An underwater vehicle's cage needs uprights between its bottom and top rings. Each also holds one end of a horizontal middle rail. Heights count from the upright's lower end.

- Fill the 395 mm between two horizontal rails, each 20 mm wide. An M5 screw enters each end on the centre line and reaches 11 mm in.
- Meet the end of a 20 x 20 mm middle rail on the inboard face, centred at 168 mm. An M5 x 25 cap screw (head 8.5 mm across, 5 mm high) passes through from outboard into that rail's tapped end and needs at least 10 mm of thread there.
- Leave the outboard face free of screw heads.
- Take M5 brackets at any height. The heaviest load is 22 N of vertical thrust, 127 mm to one side, on two screws 32 mm apart.
- Live in fresh water and drain.
- Eight a year.

Brackets that may sit at any height call for a slot, so I use 20 x 20 slot profile in 6063-T6 with all four slots open. They take M5 slot nuts and let water out. The thrust makes 22 x 0.127 = 2.8 N m, or 87 N at each of two screws 32 mm apart.

The profile is sawn to 395 mm. Its core hole is tapped M5 at both ends, 16 mm deep, so the 11 mm of screw never bottoms.

For the middle rail there is one 5.5 mm cross hole at 168 mm. A 9 mm counterbore goes 6.1 mm down from the outboard face to the slot's floor. The 5 mm head then lies 1.1 mm below the face and bears on solid metal instead of the slot lips. That leaves 13.9 mm of post under the head, so the 25 mm screw has 11.1 mm in the rail. Anodising finishes it for the water.

CAD program (CadQuery, mm):

```python
"""Side post, lying along x about its middle: the lower end is at x = -197.5, and +z faces outboard.

MID_RAIL_Z counts from the underside of the cage, 20 below the post's lower end.
"""

import cadquery as cq

PITCH = {3: 0.5, 4: 0.7, 5: 0.8, 6: 1, 8: 1.25, 12: 1.5}
CLEAR = {3: 3.4, 4: 4.5, 5: 5.5}
COUNTERBORE = 9  # for an M5 cap head
PROFILE, PROFILE_R = 20, 1.5  # 20 x 20 slot profile, slot 6
SLOT, LIP, SLOT_W = 6.2, 1.6, 11
SLOT_DEPTH, SLOT_FLOOR = 6.1, 5.6
END_TAP = 16
CAGE_H = 435
POST_L = CAGE_H - 2 * PROFILE
MID_RAIL_Z = 188


def profile_bar(length):
    """Along x, with a slot in each of the four sides."""
    face, floor = PROFILE / 2, PROFILE / 2 - SLOT_DEPTH
    flank = [
        (SLOT / 2, face + 1),
        (SLOT / 2, face - LIP),
        (SLOT_W / 2, face - LIP),
        (SLOT_W / 2, floor + (SLOT_W - SLOT_FLOOR) / 2),
        (SLOT_FLOOR / 2, floor),
    ]
    slot = (
        cq.Workplane("YZ")
        .polyline([(-u, v) for u, v in flank] + flank[::-1])
        .close()
        .extrude(length / 2, both=True)
    )
    profile = cq.Workplane("XY").box(length, PROFILE, PROFILE).edges("|X").fillet(PROFILE_R)
    for angle in (0, 90, 180, 270):
        profile = profile.cut(slot.rotate((0, 0, 0), (1, 0, 0), angle))
    return profile.faces(">X").workplane(origin=(0, 0, 0)).hole(5 - PITCH[5])


MID_RAIL_HOLES = (MID_RAIL_Z - CAGE_H / 2,)
length = POST_L
from_top = MID_RAIL_HOLES

bar = profile_bar(length)
for end in (">X", "<X"):
    bar = bar.faces(end).workplane(origin=(0, 0, 0)).hole(5, END_TAP)

result = (
    bar.copyWorkplane(cq.Workplane("XY", origin=(0, 0, PROFILE / 2)))
    .pushPoints([(x, 0) for x in from_top])
    .cboreHole(CLEAR[5], COUNTERBORE, SLOT_DEPTH, depth=PROFILE)
)
```
